A rover's drive brake sits under a round cap. This piece lets a hand turn the brake's release shaft, so that a dead rover can be pushed.

- The shaft is 7.94 mm in diameter. Its end has two flats, 6 mm apart and 3.8 mm long, and an M4 thread in the end face.
- The flats begin 7 mm above the cap. Screw heads on the cap rise 5 mm and lie within the sweep.
- Each quarter turn frees or arms the brake. A gloved hand pushes with up to 50 N.
- Outdoors, in dust and showers.
- Eight a year.

The piece has to pass a hand's push into two short flats and clear the screw heads below it. A flat lever does both, laser cut from 4 mm S355, tumbled so that no edge catches a glove, and painted against rust. The hole is plugged for painting, since 0.1 mm of paint on each face would fill its play, and is greased when the lever goes on.

Its 42 mm arm turns 50 N into 2.1 N m. On flats about 5 mm wide that peaks near 120 MPa at their edges, which steel stands.

The hole copies the shaft with 0.2 mm of play across the flats, so the lever drops on and can't slip round. At 4 mm it is 0.2 mm thicker than the flats are long, so a screw and washer in the shaft's end clamp the lever and not the shaft. The flat underside passes 2 mm above the screw heads.

The outline tapers from a 9 mm radius round the shaft, which leaves 4.9 mm of metal beside the hole, to 5 mm at the tip.

The part in build123d (millimetres):

```python
"""Release lever. On the release shaft, with its underside (z = 0) 7 mm above the cap; a quarter turn frees the brake for towing."""

from math import asin, atan2, cos, hypot, sin
from build123d import *

RELEASE_D = 8
RELEASE_FLATS = 6
LEVER_L = 42
LEVER_T = 4


def neighbours(items):
    return zip(items[-1:] + items[:-1], items, items[1:] + items[:1])


def tangents(circles):
    """The straight runs of a belt that goes anticlockwise round circles (x, y, r); a negative r presses from outside."""
    runs = []
    for _, a, b in neighbours(circles):
        heading = atan2(b[1] - a[1], b[0] - a[0]) + asin((a[2] - b[2]) / hypot(b[0] - a[0], b[1] - a[1]))
        runs.append((*(Vector(c[0] + c[2] * sin(heading), c[1] - c[2] * cos(heading)) for c in (a, b)), heading))
    return runs


def belt(circles, plane=Plane.XY):
    """The sketch that such a belt encloses."""
    edges = []
    for _, (start, end, _), (following, _, _) in neighbours(tangents(circles)):
        edges += [Edge.make_line(start, end), Edge.make_tangent_arc(end, end - start, following)]
    return plane * Face(Wire(edges))


with BuildPart() as part:
    extrude(belt([(0, 0, 9), (LEVER_L, 0, 5)]), LEVER_T, dir=(0, 0, 1))
    with BuildSketch():
        Circle(RELEASE_D / 2 + 0.1)
        Rectangle(2 * RELEASE_D, RELEASE_FLATS + 0.2, mode=Mode.INTERSECT)
    extrude(amount=LEVER_T, mode=Mode.SUBTRACT)

result = part.part
```
